Nitrogen enters and leaves a wafer pod through two small check valves, which the gas itself must open at about 7 mbar. Please design the seat that the poppet closes on.

Datum is the open end of the valve's cage, on its axis. The cage has a bore of 16.0 mm, 2.0 deep, ending at a shoulder whose opening is 15.2. The poppet is a flat, rigid disc of 13.5 mm. Shut, its face is 2.7 from the datum; it lifts 2 mm further. A spring holds it shut with only 0.08 N. The cage's end may lie against another part, so nothing may stand out of it.

Flow is 9.4 L/min, through a port with a 10 mm bore, from a supply of up to 0.35 bar. Gas always arrives from the open end. The seat meets DI water and 60 °C, and is fitted without glue. Quantity: 16,000 a year.

The opening pressure sets the sealing diameter: 0.08 N at 7 mbar needs about 114 mm², and a 12 mm circle has 113.

With so little spring force the contact must be narrow. The poppet meets a crest only 0.3 wide, an area of 37.7 x 0.3 = 11 mm². A flat face from the bore to the disc's edge would spread the same force over 65 mm². The crest stands 0.7 above the ring's body, which puts its tip at the poppet's closed height of 2.7.

FKM lets the crest follow a hard disc, and it withstands the water and the drying heat. The ring is 16.3 across in a 16.0 bore, so it holds by its own squeeze. Arriving gas pushes it against the cage's shoulder, not out. Its body is 2.0 thick and ends level with the cage.

The bore is 10 mm, as wide as the port, and the gas passes at 157,000 / 78.5 = 2,000 mm/s. The seat is compression moulded and parted at its outer face, away from the crest.

The part in build123d (millimetres):

```python
"""Valve seat. A ring that is pressed into the cage; the poppet lies on its narrow crest."""

from build123d import *

SEAT_D = 16
SEAT_H = 2
CREST_D = 12
GRIP = 0.15
POPPET_Z = 2.7

crest, rim = CREST_D / 2, SEAT_D / 2 + GRIP
with BuildPart() as seat:
    with BuildSketch(Plane.XZ):
        Polygon((crest - 1, 0), (rim, 0), (rim, SEAT_H), (crest + 0.6, SEAT_H), (crest + 0.15, POPPET_Z), (crest - 0.15, POPPET_Z), (crest - 1, SEAT_H - 0.5), align=None)
    revolve(axis=Axis.Z)

result = seat.part
```
